This cover encloses the front part of a slider's servo motor, between a bracket and a resin cap, and is the part a fitter's hand leans on with 200 N. From the bracket's face and the motor's axis, the motor has a flange 42 mm square with its corners cut to a 50 mm circle, 8 mm thick, then a round body of 38 mm; the bracket has clearance holes for M2.5 screws 39 mm square, put in from its far side. A 46 mm square cap begins 40 mm from the bracket, with locating lips 7 mm long and two snap tongues, above and below, that need a catch 3 to 6 mm inside the joint. The brake's lead, 3.5 mm thick and with its plug already on, leaves the motor sideways at 17 mm. A rubber bush grips it, with a grooved tail that needs a slot 6.5 mm wide in a 1.4 mm wall, from the lead to the cap. The slider's body is 25 mm from the axis on the other side, and 10,000 are needed each year.

A hand's load and a constant square section point to an extruded tube in 6063-T6, sawn to 40 mm, machined and anodised.

It is 46 mm square with 1.4 mm walls. Inside, the corners follow a 51 mm circle, 0.5 mm clear of the flange, and the metal left there takes the M2.5 threads, 7 mm deep. With 200 N at the free end, the upper two screws carry 200 x 40 / (2 x 42.5) = 94 N each.

The lead can't be threaded through a hole with its plug on. A slot 6.5 mm wide, open at the mouth, lets it enter with its bush as the tube is pushed over the motor. The bush's tail fills the slot and keeps the lead off its edges.

At the mouth the corners are milled out 7.5 mm deep to take the cap's lips, with a small chamfer to lead them in. Two grooves, 0.6 mm deep and 3 to 6 mm from the end, hold the tongues and leave 0.8 mm of wall.

The part in build123d (millimetres):

```python
"""Brake cover. Round the motor's axis; y = 0 lies on the bracket, and the tube runs from there toward -y."""

import math
from build123d import *

PITCH = {2.5: 0.45, 3: 0.5, 4: 0.7, 5: 0.8, 18: 1}
DRILL_ANGLE = 140
REAR_L = 19.5
CASE_STEP = 4
MOTOR_Y = REAR_L + CASE_STEP
MOTOR_CORNERS = 50
COVER_W = 46
COVER_R = 3.5
TUBE_L = 40
TUBE_WALL = 1.4
TUBE_SCREWS = [(s * 19.5, t * 19.5) for s in (-1, 1) for t in (-1, 1)]
TUBE_THREAD = (7, 8.5)  # thread and core hole
CATCH_Y = (3, 6)  # the tongues' grooves, from the tube's end
CATCH_DEPTH = 0.6
CATCH_CUTTER = 16
SOCKET = (7.5, 2.5)  # depth and corner radius of the tube's mouth, which takes the cap's lips
SOCKET_LEAD = 0.4
SLIT = (1, 12)
SLIT_PITCH = 19
BRAKE_LEAD_OUT = (-110, 6.5)
BRAKE_SLOT = 6.5  # in the tube, open at its mouth
CAP_Y = MOTOR_Y - TUBE_L


def tan(degrees):
    return math.tan(math.radians(degrees))


def at_y(y):
    """The plane across the tube at y; its sketch axes are x and z, its normal is -y."""
    return Plane.XZ.offset(-y)


def outline(corners):
    """A polygon of corners (u, v) or (u, v, radius)."""
    with BuildSketch() as shape:
        with BuildLine():
            Polyline([c[:2] for c in corners], close=True)
        make_face()
        for u, v, radius in (c for c in corners if len(c) == 3):
            fillet(shape.vertices().sort_by_distance((u, v, 0))[0], radius)
    face = shape.face()
    return face if face.normal_at().Z > 0 else -face


def drilled(mouths, way, d, depth, thread=None):
    """Blind drilled holes with their points; thread: (diameter, depth) of what is tapped or reamed in them."""
    wide, deep = thread or (d, depth / 2)
    steps = [(wide / 2, 0), (wide / 2, deep), (d / 2, deep)] if wide > d else [(d / 2, 0)]
    with BuildPart() as hole:
        with BuildSketch(Plane.XZ):
            add(outline([(0, 0), *steps, (d / 2, depth), (0, depth + d / 2 / tan(DRILL_ANGLE / 2))]))
        revolve(axis=Axis.Z)
    return [Plane(mouth, z_dir=way) * hole.part for mouth in mouths]


def tapped(mouths, way, size, depths):
    return drilled(mouths, way, size - PITCH[size], depths[1], (size, depths[0]))


def tube_section():
    with BuildSketch() as room:
        Rectangle(COVER_W - 2 * TUBE_WALL, COVER_W - 2 * TUBE_WALL)
        Circle(MOTOR_CORNERS / 2 + 0.5, mode=Mode.INTERSECT)
        fillet(room.vertices(), 1)
    with BuildSketch() as section:
        RectangleRounded(COVER_W, COVER_W, COVER_R)
        add(room.sketch, mode=Mode.SUBTRACT)
    return section.sketch


def lead_slot(width, origin):
    """From beyond the tube's mouth to the brake's lead, in y and z; y counts from origin.
    Origin, CAP_Y and BRAKE_LEAD_OUT are given in the slider's own y, in which the bracket lies at MOTOR_Y."""
    start, end = CAP_Y - width - origin, BRAKE_LEAD_OUT[1] - origin
    with BuildSketch() as slot:
        with Locations(((start + end) / 2, 0)):
            SlotCenterToCenter(end - start, width)
    return slot.sketch


with BuildPart() as tube:
    with BuildSketch(at_y(0)):
        add(tube_section())
    extrude(amount=TUBE_L)
    with BuildSketch(at_y(-TUBE_L)):  # the socket for the cap's lips
        RectangleRounded(COVER_W - 2 * TUBE_WALL, COVER_W - 2 * TUBE_WALL, SOCKET[1])
    extrude(amount=-SOCKET[0], mode=Mode.SUBTRACT)
    chamfer(tube.faces().sort_by(Axis.Y)[0].inner_wires()[0].edges(), SOCKET_LEAD)
    with BuildSketch(at_y(CATCH_Y[1] - TUBE_L)):  # grooves for the cap's tongues
        with GridLocations(1, COVER_W - 2 * (TUBE_WALL - CATCH_DEPTH) - CATCH_CUTTER, 1, 2):
            SlotCenterToCenter(SLIT_PITCH - SLIT[0], CATCH_CUTTER)
    extrude(amount=CATCH_Y[1] - CATCH_Y[0], mode=Mode.SUBTRACT)
    add(tapped([(x, 0, z) for x, z in TUBE_SCREWS], (0, -1, 0), 2.5, TUBE_THREAD), mode=Mode.SUBTRACT)
    with BuildSketch(Plane.YZ):  # the brake's lead enters this slot as the tube is pushed over the motor
        add(lead_slot(BRAKE_SLOT, MOTOR_Y))
    extrude(amount=-COVER_W, mode=Mode.SUBTRACT)

result = tube.part
```
